- This shaft is the hinge of two arms that press rollers on to film as it is wound. It is also the axle on which a web roller runs between them.
- All distances run from mid-web and hold for both sides.
- The roller's 6006 bearings (30 × 55 × 13 mm) stand at 648 to 661 mm. Just inside them the roller's bore is 49 mm.
- The arms lie at 672 to 692 mm, with 30 mm bores and 8 mm keyways. They swing 46° and must stay in line with each other.
- Bronze bushes in the walls, bore 30 mm, reach from 750 to 780 mm. Loose spacers fill the gaps between arms and walls.
- An air cylinder of 63 mm bore pushes each arm: 3,117 mm² × 0.6 N/mm² = 1,870 N at most.
- The roller is an aluminium tube and warms in use.
- 120 a year.

Hinge and roller axle share one line, so one shaft does both jobs. It is turned between centres from 35 mm C45 bar and is 1,560 mm long. The middle keeps the full 35 mm, and its ends form the shoulders for the roller's bearings.

Only the right bearing is held, between shoulder and circlip. On the left, 15 mm is free for a bearing 13 mm wide, on a seat of 29.98 mm where it can slide. Warmed by 20 K, the aluminium tube grows about 1,296 mm × 11 × 10⁻⁶ × 20 = 0.3 mm more than the steel, which would otherwise load the balls sideways.

Two key seats, cut in line, make the arms swing as one and keep their rollers parallel. The shaft is weakest there: 1,870 N × 83 mm / 2,280 mm³ = 68 MPa, which C45 bears easily.

The end journals are 29.94 mm, so they turn in the bushes with 0.06 mm of play.

The part in FreeCAD (millimetres):

```python
"""Lay-on shaft."""

import FreeCAD as App
import Part
from FreeCAD import Vector


def row_of(pitch, count, about=0):
    return [about + (k - (count - 1) / 2) * pitch for k in range(count)]


play = 0.06
seat_fit = 0.02  # a key in its P9 seat
key_sizes = {18: (6, 6, 3.5, 2.8), 30: (8, 7, 4, 3.3), 35: (10, 8, 5, 3.3), 38: (10, 8, 5, 3.3), 45: (14, 9, 5.5, 3.8),
             50: (14, 9, 5.5, 3.8), 100: (28, 16, 10, 6.4)}  # DIN 6885: width, height, depth in shaft, depth in hub
bearing_sizes = {6006: (30, 38, 55, 13), 6007: (35, 43.6, 62, 14), 6210: (50, 62.8, 90, 20), 6212: (60, 76, 110, 22)}
wall_in = 750
axle_d, journal_d, axle_shoulder = 35, 30, 648
floating_d, bearing_float = journal_d - 0.02, 1  # the left bearing slides on a g6 seat as the tube warms
arm_in, arm_t = 672, 20
arm_out = arm_in + arm_t
bush_length = 30
lever_key = 25
lever_keys = row_of(2 * arm_out - lever_key, 2)


def turned(start, *steps, edge=0.5):
    """The half section of a round piece along z: steps (diameter, up to z) from start.
    edge is the chamfer at both ends of the outside."""
    points = []
    z0 = start
    for d, z1 in steps:
        points += [(d / 2, z0), (d / 2, z1)]
        z0 = z1
    (r0, z0), (r1, z1) = points[0], points[-1]
    points = [(0, z0), (r0 - edge, z0), (r0, z0 + edge), *points[1:-1], (r1, z1 - edge), (r1 - edge, z1), (0, z1), (0, z0)]
    return Part.Face(Part.makePolygon([Vector(r, 0, z) for r, z in points]))


def keyseat(d, z, length, tight=seat_fit):
    width, height, depth, _ = key_sizes[d]
    x = d / 2 - depth
    r = (width - tight) / 2
    c = length / 2 - r
    a, b = Vector(x, -r, z - c), Vector(x, -r, z + c)
    e, f = Vector(x, r, z + c), Vector(x, r, z - c)
    slot = Part.Wire([
        Part.LineSegment(a, b).toShape(),
        Part.Arc(b, Vector(x, 0, z + length / 2), e).toShape(),
        Part.LineSegment(e, f).toShape(),
        Part.Arc(f, Vector(x, 0, z - length / 2), a).toShape(),
    ])
    return Part.Face(slot).extrude(Vector(height, 0, 0))


def axle_section(half, end_d=journal_d, shoulder=axle_shoulder):
    """Two 6006 seats with circlip grooves either side of the middle: the right one locates the roller, and the left one floats."""
    clip = shoulder + bearing_sizes[6006][3]
    left_clip = -clip - bearing_float
    return turned(-half, (min(end_d, floating_d), left_clip - 1.6), (28.6, left_clip), (floating_d, bearing_float - shoulder), (axle_d, shoulder),
                  (journal_d, clip), (28.6, clip + 1.6), (end_d, half), edge=1)


def make_layon_shaft():
    shaft = axle_section(wall_in + bush_length, journal_d - play).revolve(Vector(0, 0, 0), Vector(0, 0, 1), 360)
    for z in lever_keys:
        shaft = shaft.cut(keyseat(journal_d, z, lever_key))
    return shaft


result = make_layon_shaft()
Part.show(result)
```
